- This part joins a servo motor to a strain wave reducer in a sealed robot drive. Three per robot, 150 a year.
- Datum: the motor's mounting face, z toward the reducer.
- Motor: 70 mm pilot, 2.5 mm high; four M6 screws on a 90 mm circle.
- Reducer: its fixed toothed ring, 85 mm outside and 12 mm thick, starts at z = 18. Twelve M4 screws on a 75 mm circle pass through it into the drive's case, whose end lies at z = 20.5. Its flexible cup is 62 mm across.
- A can, 116 mm outside, slides over the motor from behind and ends at z = 17. It has a 107 mm bore for a seal up to z = 6.3, which widens to a 109 mm mouth at z = 8. Three M4 screws hold it from the side at z = 11.
- The can holds 0.2 bar of purge air against solvent vapour. Flange sealant on both faces of the toothed ring keeps the air from escaping there. The motor inside warms up.

Motor shaft and toothed ring must share one axis, so the part is a turned disc with a centring seat on each side: 70 mm for the motor, 3 mm deep, and 85 mm for the ring, 2 mm deep. Aluminium 6061 also leads the motor's heat to the outside.

The disc ends at z = 20, half a millimetre short of the case. The twelve screws therefore clamp the toothed ring, not the case's edge. Their heads sink 8 mm deep under the motor's flange.

Outside, the steps follow the can. A 106.8 mm land carries an O-ring groove at z = 4, and a 108.8 mm land has the three radial M4 threads. They lie beyond the seal, so they cannot leak, and the O-ring does not scrape over the can's screw holes. A 116 mm rim finishes flush with the can.

The part in build123d (millimetres):

```python
"""Large motor plate. The motor's mounting face lies at z = -146 here, because z = 0 is the face on which the whole drive is mounted."""

import math
from types import SimpleNamespace
from build123d import *

PLAY = 0.04
EDGE = 0.5
PITCH = {3: 0.5, 4: 0.7, 5: 0.8, 6: 1, 8: 1.25, 10: 1.5, 12: 1.75, 16: 2, 20: 2.5}
CLEAR = {3: 3.4, 4: 4.5, 5: 5.5, 6: 6.6, 8: 9, 10: 11, 12: 13.5, 20: 22}
CAP_HEAD = {3: 5.5, 4: 7, 5: 8.5, 6: 10, 8: 13, 10: 16, 12: 18}
CORD = 2
CORD_WIDTH = 2.8
STILL_SQUEEZE = 0.4
TEETH_Z = -34
CARRIER_Z = -57
RACE_Z = -62
PLATE_T = 18
CAN_T = 5
PORT_FLAT = 2
LARGE = SimpleNamespace(
    size="Large", d=116, pilot=(70, 14), mount=(46, 8, 30), bearing=(30, 55, 19), seal=(35, 47, 5), hub=(16, 38), key=(8, 20, 27), end_screw=8, washer=(44, 6),
    chamber=80, encoder=(44, 34), dogs=(62, 76), piston=(78, 88, 98), pins=(23, 10), spring=(12, 2, 22), race=(60, 78, 10), clip=(57, 2, 2.5), tie=(53.5, 5), case=96,
    spline=(85, 12), spline_bolts=(37.5, 4, 30), spline_count=12, cup=(62, 40), cup_bolts=(15, 6, 16), motor=(80, 140), motor_pilot=70, motor_bolts=(45, 6), motor_shaft=19, motor_key=6,
    shaft_length=35, teeth=34, needle=(16, 22, 12), pilot_pin=60)
SMALL = SimpleNamespace(
    size="Small", d=92, pilot=(40, 9), mount=(39, 6, 45), bearing=(17, 35, 14), seal=(20, 30, 5), hub=(11, 67), key=(5, 40, 39), end_screw=5, washer=(25, 4),
    chamber=58, encoder=(27, 23), dogs=(40, 54), piston=(56, 64, 74), pins=(14.5, 6), spring=(9, 1.6, 13.5), race=(40, 52, 7), clip=(37.5, 1.75, 2), tie=(41.5, 4), case=74,
    spline=(60, 8), spline_bolts=(27, 3, 25), spline_count=6, cup=(43, 32), cup_bolts=(10, 4, 12), motor=(60, 110), motor_pilot=50, motor_bolts=(35, 5), motor_shaft=14, motor_key=5,
    shaft_length=30, teeth=22, needle=(10, 14, 10), pilot_pin=50)
for unit in (LARGE, SMALL):
    unit.race_end = RACE_Z - 2 * unit.race[2]
    unit.carrier_end = unit.race_end - 6
    unit.gear_end = unit.carrier_end - unit.cup[1]
    unit.motor_z = unit.gear_end - PLATE_T
    unit.can_end = unit.motor_z - unit.motor[1] - 4
    unit.can_screw_z, unit.pad_z, unit.flat = unit.gear_end - 7, unit.motor_z - 58, unit.d / 2 - PORT_FLAT
    unit.can_seal, unit.can_mouth, unit.can_step = unit.d - 2 * CAN_T + 1, unit.d - 2 * CAN_T + 3, unit.can_screw_z - 3
    unit.pilot_z = CARRIER_Z - unit.needle[2] - 1
    unit.pilot_seat = unit.needle[0] - PLAY, TEETH_Z, unit.pilot_z + unit.pilot_pin
    unit.encoder_flat = unit.encoder[0] / 2 + 3
FLIP = Rot(180, 0, 0)
UNDER = (Align.CENTER, Align.CENTER, Align.MAX)


def polar(r, angle, centre=(0, 0)):
    return centre[0] + r * math.cos(math.radians(angle)), centre[1] + r * math.sin(math.radians(angle))


def spots(points, z=0):
    return [Pos(x, y, z) for x, y in points]


def circle_of(r, count, z=0, start=45, centre=(0, 0)):
    return spots([polar(r, start + 360 * k / count, centre) for k in range(count)], z)


def radial(r, z, angles=(0,)):
    return [Rot(0, 0, a) * Pos(r, 0, z) * Rot(0, 90, 0) for a in angles]


def flipped(seats):
    return [seat * FLIP for seat in seats]


def holes(seats, d, depth):
    """Holes that go down from each seat."""
    with Locations(*seats):
        Cylinder(d / 2, depth, align=UNDER, mode=Mode.SUBTRACT)


def taps(seats, m, depth):
    """Blind threads, with the core hole three pitches deeper."""
    holes(seats, m, depth)
    holes(seats, m - PITCH[m], depth + 3 * PITCH[m])


def groove(d0, d1, z0, z1):
    with BuildSketch(Plane.XY.offset(z0)) as section:
        Circle(max(d0, d1) / 2)
        Circle(min(d0, d1) / 2, mode=Mode.SUBTRACT)
    extrude(section.sketch, z1 - z0, mode=Mode.SUBTRACT)


def cord_groove(bore, z, squeeze):
    groove(bore - 2 * (CORD - squeeze), bore + 1, z - CORD_WIDTH / 2, z + CORD_WIDTH / 2)


def outline(corners, plane=Plane.XY, inset=0):
    """A polygon of (x, y) or (x, y, corner radius)."""
    turning = sum(a[0] * b[1] - a[1] * b[0] for a, b in zip(corners, [*corners[1:], corners[0]]))
    with BuildSketch(plane) as shape:
        Polygon(*[c[:2] for c in corners][::1 if turning > 0 else -1], align=None)
        for x, y, *radius in corners:
            if radius:
                fillet(shape.vertices().sort_by_distance((x, y, 0))[0], radius[0])
        if inset:
            offset(amount=-inset)
    return shape.sketch


def turned(z0, outside, inside=0, edge=EDGE):
    """Revolves steps of (diameter, up to z) that begin at z0, with lead-in chamfers. inside is a bore, or steps too."""
    def corners(steps):
        starts = [z0, *(z for _, z in steps)]
        return [Vector(d / 2, z) for (d, end), start in zip(steps, starts) for z in (start, end)]

    points = corners(outside) + corners(inside if isinstance(inside, list) else [(inside, outside[-1][1])])[::-1]
    profile = []
    for before, point, after in zip([points[-1], *points], points, [*points[1:], points[0]]):
        into, out = point - before, after - point
        if edge and point.X and into.cross(out).Z > 0 and min(into.length, out.length) > 2.5 * edge:
            profile += [point - into.normalized() * edge, point + out.normalized() * edge]
        else:
            profile.append(point)
    revolve(outline([(p.X, p.Y) for p in profile], Plane.XZ), Axis.Z)


CAN_SCREWS = (90, 210, 330)
u = LARGE

seats = flipped(circle_of(u.spline_bolts[0], u.spline_count, u.motor_z, 0))
with BuildPart() as plate:
    turned(u.motor_z, [(u.can_seal - 0.2, u.can_step), (u.can_mouth - 0.2, u.gear_end - 1), (u.d, u.gear_end + 2)],
           [(u.motor_pilot, u.motor_z + 3), (u.cup[0], u.gear_end), (u.spline[0], u.gear_end + 2)])
    cord_groove(u.can_seal, u.motor_z + 4, STILL_SQUEEZE)
    holes(seats, CLEAR[u.spline_bolts[1]], PLATE_T)
    holes(seats, CAP_HEAD[u.spline_bolts[1]] + 1, 8)
    taps(flipped(circle_of(u.motor_bolts[0], 4, u.motor_z)), u.motor_bolts[1], 10)
    taps(radial(u.can_mouth / 2, u.can_screw_z, CAN_SCREWS), 4, 8)

result = plate.part
```
